A 750 W motor built together with a vacuum pump needs a housing that holds its stator, joins the two bearing carriers squarely and gives off about 300 W of loss to air blown along its outside. Measured from the pump end and the shaft axis, the steel stator, 110 mm across, lies from 26 to 101 mm; the carriers enter by 4 mm spigots, 109.84 mm wide at the pump end and 108.24 mm at the fan end, 126 mm along. The pump's carrier is ductile iron, the other aluminium, and four M5 tie screws, 49 mm to each side and 40 mm above and below the axis, clamp the frame between them. Two rubber feet with M6 studs stand 72 mm below the axis, 40 mm to each side and 106 mm along, and on top, 66 mm up, a terminal box with a saddle curved to 100 mm radius is centred 37 mm along, with the winding's leads rising at 12 mm. Two M4 screws hold the box at 23.5 and 61 mm, and an M4 screw ties the mains earth to bare metal at 48 mm. Torque is 2.6 N·m, the frame reaches about 80 °C, and 3,000 are made a year.

Almost everything here runs straight from end to end: the tube, 19 cooling fins 3 mm thick, foot rails, holes for the tie screws and a curved crown for the terminal box. One extruded section in 6063-T6 gives all of it, and it is sawn a little long. The bores are turned first, then the ends to 126 mm, square to the bores, because the carriers seat on them. Cross holes and one spot face are cut afterwards.

The bore is 109.8 mm, 0.2 mm under the stator, so the heated frame shrinks onto it. The hoop stress stays under 0.2 / 110 × 69,000 = 125 MPa. Aluminium grows faster than steel: 60 K takes away 110 × 0.000011 × 60 = 0.07 mm, and 0.13 mm of grip remains.

At 101 mm the bore steps down to 108.2 mm. That shoulder stops the stator at the right depth before the frame grips. Cold, both spigots are 0.04 mm tight, which keeps the carriers in line. At 80 °C the frame outgrows the iron spigot at the pump end by the same 0.07 mm, which leaves it 0.03 mm loose. The tie screws' clamping then holds it, and it can stray from the axis by 0.015 mm at most.

Under the crown two ducts carry air between the hot tube and the terminal box. A solid strip between them takes the lead hole, the box's screws and the earth screw.

The model, in CadQuery:

```python
"""Motor frame. Z runs along the shaft's axis from the pump end, and Y is up.

AXIS_Z, FOOT_H and the names that end in _Y are places in the whole pump, where Z is up and Y runs along the shaft.
"""

import math

import cadquery as cq

AXIS_Z, FOOT_H = 92, 20
INLET_Y = -114.5
CLEAR = {4: 4.5, 5: 5.5, 6: 6.6}
CHAMBER_L = 65
FLANGE_Y = INLET_Y + CHAMBER_L / 2
FLANGE_T = 30
FLANGE_R = 65.5
FRAME_L, FRAME_R, CROWN_V, CROWN_R, CROWN_W = 126, 59, 66, 100, 73
STATOR_D = 110
STATOR_LEAD = 1
STACK_AT = 56
STACK_L = 75
TIE_LUG = 5.4
TIES = [(x, v) for x in (-49, 49) for v in (-40, 40)]
RAIL_X, RAIL_T, RAIL_AT = 40, 10, 106
FRAME_BORE = STATOR_D - 0.2  # shrunk onto the stator; 0.13 is left at 80 C
REAR_BORE = FRAME_BORE - 1.6  # the stator lands on the step
FRAME_Y = FLANGE_Y + FLANGE_T
BOX_Y = -15
BOX_SCREWS, LEAD_AT, LEAD_HOLE, EARTH_AT = (-13.5, 24), -25, 14, 11
EARTH_SPOT = 10
EARTH_SPOT_H = 0.5


def ears(places, radius):
    """Round-ended lugs that run toward the centre."""
    lugs = cq.Workplane("XY")
    for x, y in places:
        lug = (
            cq.Workplane("XY")
            .center(0.9 * x, 0.9 * y)
            .slot2D(0.2 * math.hypot(x, y) + 2 * radius, 2 * radius, math.degrees(math.atan2(y, x)))
            .extrude(FRAME_L)
        )
        lugs = lugs.add(lug)
    return lugs


def crown_block(inset=0):
    sides = (
        cq.Workplane("XY")
        .center(0, CROWN_V)
        .rect(CROWN_W - 2 * inset, 50 - 2 * inset)
        .extrude(FRAME_L)
    )
    return (
        cq.Workplane("XY")
        .center(0, CROWN_V - CROWN_R)
        .circle(CROWN_R - inset)
        .extrude(FRAME_L)
        .intersect(sides)
    )


def frame_body():
    ducts = (
        crown_block(3)
        .cut(cq.Workplane("XY").circle(FRAME_R).extrude(FRAME_L))
        .cut(cq.Workplane("XY").rect(LEAD_HOLE + 6, 200).extrude(FRAME_L))
        .edges("|Z")
        .fillet(1)
    )
    body = cq.Workplane("XY").circle(FRAME_R).extrude(FRAME_L).union(crown_block())
    for middle, n in ((0, 3), (180, 3), (270, 2)):
        fins = (
            cq.Workplane("XY")
            .polarArray(FLANGE_R - 5, middle - 9 * n, 18 * n, 2 * n + 1)
            .slot2D(10, 3)
            .extrude(FRAME_L)
        )
        body = body.union(fins)
    for lug in ears(TIES, TIE_LUG).vals():
        body = body.union(cq.Workplane(obj=lug))
    for side in (-1, 1):  # rails for the feet
        rail = (
            cq.Workplane("XY")
            .center(side * RAIL_X, FOOT_H - AXIS_Z + RAIL_T / 2)
            .rect(26, RAIL_T)
            .extrude(FRAME_L)
            .edges("|Z")
            .fillet(1)
        )
        web = (
            cq.Workplane("XY")
            .center(side * (RAIL_X - 9), FOOT_H - AXIS_Z + 1 + 24 / 2)
            .rect(5, 24)
            .extrude(FRAME_L)
        )
        body = body.union(rail).union(web)
    ties = cq.Workplane("XY").pushPoints(TIES).circle(CLEAR[5] / 2).extrude(FRAME_L)
    return body.cut(ducts).cut(ties)


def crown_holes(places, radius, depth):
    return (
        cq.Workplane("XZ", origin=(0, CROWN_V, 0))
        .pushPoints([(0, BOX_Y + y - FRAME_Y) for y in places])
        .circle(radius)
        .extrude(depth)
    )


step = STACK_AT + STACK_L - FLANGE_T
bore = (
    cq.Workplane("XZ")
    .polyline([
        (0, 0),
        (FRAME_BORE / 2 + STATOR_LEAD, 0),
        (FRAME_BORE / 2, STATOR_LEAD),
        (FRAME_BORE / 2, step),
        (REAR_BORE / 2, step),
        (REAR_BORE / 2, FRAME_L - STATOR_LEAD),
        (REAR_BORE / 2 + STATOR_LEAD, FRAME_L),
        (0, FRAME_L),
    ])
    .close()
    .revolve(360, (0, 0, 0), (0, 1, 0))
)
rail_holes = (
    cq.Workplane("XZ", origin=(0, FOOT_H - AXIS_Z, 0))
    .pushPoints([(x, RAIL_AT) for x in (-RAIL_X, RAIL_X)])
    .circle(3)
    .extrude(-(RAIL_T + 1))
)

result = (
    frame_body()
    .cut(bore)
    .cut(crown_holes([EARTH_AT], EARTH_SPOT / 2, EARTH_SPOT_H))
    .cut(crown_holes([*BOX_SCREWS, EARTH_AT], 2, 15))
    .cut(crown_holes([LEAD_AT], LEAD_HOLE / 2, 15))
    .cut(rail_holes)
)
```
